On a robot joint's hollow motor shaft, the gear's wave generator is pressed on in front of a ball bearing. We need the piece that sets the distance between them, so that the bearing holds the shaft in both directions.

Take the bearing's front face as zero. The generator's rear face must end up 8 mm in front of it. The shaft is 40 mm in diameter for the first 6 mm and then steps down to 38. The bearing's inner ring is 43.8 mm outside, and a fixed plate round it has a bore of 48.5 mm. Pressing the generator home may take 10 kN, all of which passes through this part. It then turns with the shaft at up to 3,200 rpm in grease. Two per robot, 200 a year.

This is a plain ring, 8 mm long, and its length is the dimension that matters: it alone places the generator.

The outside is 43.5 mm. That bears on the inner ring only, just within its 43.8 mm edge, and clears the fixed plate by 2.5 mm all round. The bore is 40.1 mm, so it slides over the shaft by hand and is still centred by it.

That leaves a wall of 1.7 mm, and 185 mm² at the chamfered ends. At 10 kN the stress there is 54 MPa, so the ring does not crush or shorten when the generator is pressed up to it. 42CrMo4 has a wide margin over that. I turn it from hollow bar, with both end faces square to the bore, and chamfer the bore 0.3 mm at each end so that it starts easily on the shaft.

The part in CadQuery (millimetres):

```python
"""Large shaft sleeve. z = 0 is the mouth of the joint's housing; the bearing's front face, the brief's zero, lies at z = -65, and the wave generator in front of it toward +z."""

import cadquery as cq

GAP = 1  # between the two sides of a joint
FIT = 0.1  # play of a pilot, off the shaft

bearing = (40, 52, 7)  # bore, outside, width
face = (155, 23, 127)  # the reducer's output: outside, height above the bearing, pitch diameter of the teeth
ring = (190, 28, 9, 1800)  # crossed roller bearing: outside, width, rollers, N m in tilt
flanges = (22, 8)  # thickness of the held spline's and the motor can's flange

ring_z = GAP - face[1]
gear_z = ring_z - ring[1]
can_z = gear_z - flanges[0]
hub_z = can_z + flanges[1] - 1
wave_z = (hub_z + 8, hub_z + 24)  # the wave generator's hub, from and to


def make_sleeve():
    """The wave generator is pressed up to it, and so the front bearing holds the shaft both ways"""
    bore = bearing[0]
    return (
        cq.Workplane("XY", origin=(0, 0, hub_z))
        .circle((bore + 3.5) / 2)
        .circle((bore + FIT) / 2)
        .extrude(wave_z[0] - hub_z)
        .edges(cq.selectors.RadiusNthSelector(0))
        .chamfer(0.3)
    )


result = make_sleeve()
```
